This is the underside of a palm-sized indoor quadcopter: 200,000 a year, from a moulder whose tools have no slides. Heights are from the floor, positions from the centre. An X-shaped board, 0.8 mm thick, rests on it at 10.3 mm, its waists 11.4 mm out and its tips 5.65 mm beyond the motors' axes. Four motors, 6.0 mm across, stand at ±18.5, ±18.5, feet at 2.4 mm; two leads leave each foot and rise inboard. Thumbs press them down with up to 36 N.

A cell, 18.5 x 15 x 6 mm, lies crosswise, its top at 7.05 mm. Outboard of each motor the upper shell has a lug, reaching 6.25 mm from its axis, top at 11.8 mm. Screws, 1.2 x 5 mm, rise 15 mm out on the diagonals, 3.3 mm past the board. Lights hang under the board 4.5 mm beyond each motor's axis, and a switch at the +y waist. Seen from above, the propellers at +x, -y and -x, +y turn clockwise and carry one dot on each blade; the other two turn anticlockwise and carry two on each. The underside of each arm repeats the dots of one blade of its propeller.

Thin walls, springy catches and deep motor seats in one piece call for injection moulded PP, with walls of about 0.75 mm.

Each motor gets a leg of four posts on a foot. Ribs inside narrow to a 5.9 mm bore that grips the can, above ledges at 2.4 mm. The ledges offer about 3.1 mm², so 36 N gives 12 MPa. The leads rise between the ribs. The windows between the posts form where the mould halves meet, on faces leaning 3 degrees.

The cell's box has 0.5 mm of play at each end. Four ribs centre the pouch with 0.4 mm a side and lean back to lead it in.

Outside each motor a loop snaps over the lug. Its inner radius of 5.9 mm catches 0.35 mm, and its bar sits 0.15 mm above the lug to allow for board thickness. The screw wells end 0.9 mm under the board: 5 - 0.9 - 0.8 = 3.3 mm. Notches in the rim clear the lights and switch.

The model, in build123d:

```python
"""Lower shell."""

import functools
import math
from build123d import *

SPACING = 37
HALF = SPACING / 2
ARM = math.hypot(HALF, HALF)
BOARD_Z = 10.3
BOARD_T = 0.8
DECK_Z = BOARD_Z + BOARD_T
WALL = 0.75
DRAFT = 1
FINE_DRAFT = 0.6
SHUT_OFF_DRAFT = 3
WAIST = 11.4
WAIST_R = 17.9
WAIST_CENTRE = WAIST + WAIST_R
POD_R = 5.15
POD_BLEND = 1.2
ARM_END = 25
MOTOR_FOOT_Z = 2.4
GRIP_D = 5.9
LEAD_IN = 0.3
LUG_H = 0.7
SCREW_AT = 15  # along each arm
SCREW_CLEAR_D = 1.4
WELL_D, WELL_FLOOR = 2.5, 0.9
TRAY_DEPTH, TRAY_R, TRAY_EDGE = 5.7, 115, 1.4
BELLY_Z, BELLY_TOP, BELLY_EDGE = 0.3, 7.2, 0.6
BELLY_W, BELLY_L, BELLY_CORNER = 21.1, 18.4, 1.6
BAY_L = 21.7
POST_D, POST_PITCH, END_POST_Y, SIDE_POST_X = 2.8, 11.4, 9.9, 10.1
COLLAR_Z, COLLAR_R = 6.2, 4.3
BOWL = [(COLLAR_R, COLLAR_Z), (4.5, 7.2), (4.95, 8.8), (POD_R, BOARD_Z)]
LEG_W, LEG_R, LEG_CORNER, LEG_TOP = 2.1, 4.6, 0.75, 9.5
FOOT_T, FOOT_EDGE, FOOT_WEB_R = 1, 0.55, 0.9
CAGE_R = 3.55  # at the collar; it narrows toward the foot, where the mould's halves shut in the leg's windows
GRIP_W, GRIP_L, GRIP_TOP, LEDGE_R = 1.1, 2.9, 7.2, 2.2
LAMP_NOTCH_W, LAMP_NOTCH_H = 4.4, 0.9
LOOP_IN, LOOP_OUT, LOOP_TOP, LOOP_BOTTOM = 5.9, 6.8, 13.1, 9.3
LOOP_ANGLE, LOOP_POST_ANGLE, LOOP_LEAD_IN = 82, 9, 0.6
LOOP_PLAY = 0.15  # for the scatter of the board's thickness
LOOP_BAR_Z = DECK_Z + LUG_H + LOOP_PLAY
SWITCH_NOTCH_W, SWITCH_NOTCH_H = 8.8, 1.8
CELL_RIB_W, CELL_RIB_H, CELL_RIB_PITCH, CELL_RIB_LEAN = 0.7, 3, 6, 10
CELL_PLAY = 0.4  # a side, between the pack and those ribs
SPRUE_D, SPRUE_STUB = 2.4, 0.2  # clipped under the box, clear of the floor
DOTS = {-1: 1, 1: 2}
DOT_D = 0.6
DOT_H = 0.15
DOT_PITCH = 1
ARM_DOT_AT = 19.5
SWITCH_L = 2.6
LED_R = 4.5
POUCH_L = 16
CELL_W = 15
CELL_TAPE_L = 2.5
CELL_L = POUCH_L + CELL_TAPE_L
CELL_Z = BELLY_Z + WALL
ROTORS = {"front left": (315, -1, 137), "front right": (225, 1, 46), "rear right": (135, -1, 122), "rear left": (45, 1, 55)}
ON_FLOOR = (Align.CENTER, Align.CENTER, Align.MIN)
HANGING = (Align.CENTER, Align.CENTER, Align.MAX)


def slope(degrees):
    return math.tan(math.radians(degrees))


def on_arms(radius):
    """Four places on the diagonals, each with its x axis pointing outward."""
    return PolarLocations(radius, 4, 45)


def on_arm(angle, along, across=0, z=0):
    return Rot(0, 0, angle) * Pos(along, across, z)


def turned(*points, angle=360):
    """A solid of revolution about z from (radius, z) corners."""
    with BuildPart() as part:
        with BuildSketch(Plane.XZ):
            Polygon(*points, align=None)
        revolve(axis=Axis.Z, revolution_arc=angle)
    return part.part


def turned_curve(curve, *corners):
    """The same from a smooth curve and the corners that close it."""
    with BuildPart() as part:
        with BuildSketch(Plane.XZ):
            with BuildLine():
                Spline(*curve)
                Polyline(curve[-1], *corners, curve[0])
            make_face()
        revolve(axis=Axis.Z)
    return part.part


def shared_edges(part, first, second):
    """The edges at which a face of the first kind meets one of the second."""
    others = {edge for face in part.faces().filter_by(second) for edge in face.edges()}
    return [edge for face in part.faces().filter_by(first) for edge in face.edges() if edge in others]


def tray(inset):
    """The X-shaped tray under the board: a shallow bowl, cut by the four waists."""
    keel = BOARD_Z - TRAY_DEPTH + inset
    rim = keel + ARM_END ** 2 / (2 * TRAY_R)
    with BuildPart() as part:
        with BuildSketch(Plane.XZ):
            with BuildLine():
                TangentArc((0, keel), (ARM_END, rim), tangent=(1, 0))
                Polyline((ARM_END, rim), (ARM_END, BOARD_Z), (0, BOARD_Z), (0, keel))
            make_face()
        revolve(axis=Axis.Z)
        with PolarLocations(WAIST_CENTRE, 4):
            Cone(WAIST_R + inset + BOARD_Z * slope(DRAFT), WAIST_R + inset, BOARD_Z, align=ON_FLOOR, mode=Mode.SUBTRACT)
        flanks = part.faces().filter_by(GeomType.CONE)
        fillet([edge for face in flanks for edge in face.edges() if edge.length > TRAY_DEPTH and edge.center().Z < BOARD_Z - 1], TRAY_EDGE - inset)
    return part.part


def belly(inset):
    """The battery box, with a bay at each end and eight round ribs."""
    with BuildPart() as part:
        with BuildSketch(Plane.XY.offset(BELLY_TOP)):
            RectangleRounded(BELLY_W - 2 * inset, BELLY_L - 2 * inset, BELLY_CORNER - inset)
            Rectangle(POST_PITCH, BAY_L - 2 * inset)
        extrude(amount=BELLY_Z + inset - BELLY_TOP, taper=FINE_DRAFT)
        fillet(part.edges().group_by(Axis.Z)[0], BELLY_EDGE - inset / 2)
        with Locations((0, 0, BELLY_Z + inset)):
            with GridLocations(POST_PITCH, 2 * END_POST_Y, 2, 2):
                add(post(inset))
            with GridLocations(2 * SIDE_POST_X, POST_PITCH, 2, 2):
                add(post(inset))
    return part.part


def post(inset):
    height, radius = BELLY_TOP - BELLY_Z - inset, POST_D / 2 - inset
    with BuildPart() as part:
        Cone(radius - height * slope(FINE_DRAFT), radius, height, align=ON_FLOOR)
        fillet(part.edges().sort_by(Axis.Z)[0], BELLY_EDGE + 0.1 - inset / 2)
    return part.part


def leg():
    """A cross that the motor's bore leaves standing as four posts on a foot."""
    with BuildPart() as part:
        with BuildSketch(Plane.XY.offset(LEG_TOP)) as cross:
            grown = LEG_TOP * slope(FINE_DRAFT)
            for turn in (0, 90):
                RectangleRounded(2 * (LEG_R + grown), LEG_W + 2 * grown, LEG_CORNER, rotation=turn)
            fillet(cross.vertices().sort_by_distance((0, 0, 0))[:4], FOOT_WEB_R)
        extrude(amount=-LEG_TOP, taper=FINE_DRAFT)
        fillet(part.edges().group_by(Axis.Z)[0], FOOT_EDGE)
    return part.part


def motor_seat():
    """The room in a leg, less four ribs that lead the can in, grip it and carry it on ledges. The leads rise between the ribs."""
    grip = GRIP_D / 2
    cage_foot = CAGE_R - (COLLAR_Z - FOOT_T) * slope(SHUT_OFF_DRAFT)
    with BuildPart() as seat:
        add(turned_curve([(CAGE_R, COLLAR_Z), *[(r - WALL, z) for r, z in BOWL[1:]]], (0, BOARD_Z), (0, FOOT_T), (cage_foot, FOOT_T)))
        with BuildSketch(Plane.XY.offset(FOOT_T)):
            for turn in (0, 90):
                Rectangle(2 * COLLAR_R, GRIP_W, rotation=turn)
        extrude(amount=GRIP_TOP - FOOT_T, taper=FINE_DRAFT, mode=Mode.SUBTRACT)
        add(turned((0, FOOT_T), (LEDGE_R, FOOT_T), (LEDGE_R + 0.03, MOTOR_FOOT_Z), (grip, MOTOR_FOOT_Z), (grip, MOTOR_FOOT_Z + GRIP_L),
                   (BOWL[1][0] - WALL - 0.05, GRIP_TOP), (0, GRIP_TOP)))
    return seat.part


@functools.cache
def latch_loop():
    """Rises outside a pod, frames its light and snaps over the upper shell's lug."""
    bar = [(LOOP_OUT, LOOP_TOP), (LOOP_IN + LOOP_LEAD_IN, LOOP_TOP), (LOOP_IN, LOOP_TOP - LOOP_LEAD_IN)]
    root = POD_R - WALL / 2
    with BuildPart() as loop:
        with Locations(Rot(0, 0, -LOOP_ANGLE / 2)):
            add(turned(*bar, (LOOP_IN, LOOP_BAR_Z), (LOOP_OUT, LOOP_BAR_Z), angle=LOOP_ANGLE))
        with Locations(Rot(0, 0, -LOOP_ANGLE / 2), Rot(0, 0, LOOP_ANGLE / 2 - LOOP_POST_ANGLE)):
            add(turned(*bar, (LOOP_IN, BOARD_Z), (root, BOARD_Z), (root, LOOP_BOTTOM - LEAD_IN), (LOOP_OUT - LEAD_IN, LOOP_BOTTOM), (LOOP_OUT, LOOP_BOTTOM + LEAD_IN), angle=LOOP_POST_ANGLE))
    return loop.part


@functools.cache
def lower_skin():
    well_top = BOARD_Z - WELL_FLOOR
    with BuildPart() as skin:
        add(tray(0))
        with on_arms(ARM):
            add(turned_curve([(COLLAR_R - 0.2, COLLAR_Z - 1.5), *BOWL], (0, BOARD_Z), (0, COLLAR_Z - 1.5)))
        fillet(shared_edges(skin.part, GeomType.REVOLUTION, lambda face: face.geom_type not in (GeomType.REVOLUTION, GeomType.PLANE)), POD_BLEND)
        with on_arms(ARM):
            Cylinder(POD_R + WALL, COLLAR_Z, align=ON_FLOOR, mode=Mode.SUBTRACT)
            add(leg())
        add(belly(0))
        with Locations((0, 0, BELLY_Z)):
            Cone(SPRUE_D / 2 - SPRUE_STUB * slope(2 * DRAFT), SPRUE_D / 2, SPRUE_STUB, align=HANGING)
        for arm, hand, angle in ROTORS.values():
            with Locations(on_arm(arm, ARM_DOT_AT, z=BOARD_Z - TRAY_DEPTH + ARM_DOT_AT ** 2 / (2 * TRAY_R))), GridLocations(0, DOT_PITCH, 1, DOTS[hand]):
                Cylinder(DOT_D / 2, 2 * DOT_H)
        # wells for the screws' heads
        with on_arms(SCREW_AT):
            Cone(WELL_D / 2 + well_top * slope(FINE_DRAFT), WELL_D / 2, well_top, align=ON_FLOOR, mode=Mode.SUBTRACT)
            Cylinder(SCREW_CLEAR_D / 2, BOARD_Z, align=ON_FLOOR, mode=Mode.SUBTRACT)
    return skin.part


def cell_ribs():
    """Two in each bay centre the pouch; they lean back to lead it in."""
    with BuildPart() as ribs:
        with BuildSketch(Plane.XY.offset(CELL_Z + CELL_RIB_H)), GridLocations(CELL_RIB_PITCH, 0, 2, 1):
            Rectangle(CELL_RIB_W, BAY_L)
        extrude(amount=-CELL_RIB_H, taper=-FINE_DRAFT)
        with BuildSketch(Plane.XY.offset(CELL_Z)):
            Rectangle(CELL_L, CELL_W + 2 * CELL_PLAY)
        extrude(amount=CELL_RIB_H, taper=-CELL_RIB_LEAN, mode=Mode.SUBTRACT)
    return ribs.part


@functools.cache
def lower_room():
    boss = WELL_D / 2 + WALL
    with BuildPart() as room:
        add(tray(WALL))
        add(belly(WALL))
        add(cell_ribs(), mode=Mode.SUBTRACT)
        with on_arms(SCREW_AT):
            Cone(boss + BOARD_Z * slope(FINE_DRAFT), boss, BOARD_Z, align=ON_FLOOR, mode=Mode.SUBTRACT)
        with on_arms(ARM):
            add(motor_seat())
        # notches in the rim for the lights and the switch
        with Locations((0, 0, BOARD_Z)):
            with on_arms(ARM + LED_R):
                Box(2 * (POD_R - LED_R) + 0.6, LAMP_NOTCH_W, LAMP_NOTCH_H, align=HANGING)
            with Locations((0, WAIST, 0)):
                Box(SWITCH_NOTCH_W, SWITCH_L, SWITCH_NOTCH_H, align=HANGING)
    return room.part


with BuildPart() as shell:
    add(lower_skin())
    add(lower_room(), mode=Mode.SUBTRACT)
    with on_arms(ARM):
        add(latch_loop())

result = shell.part
```
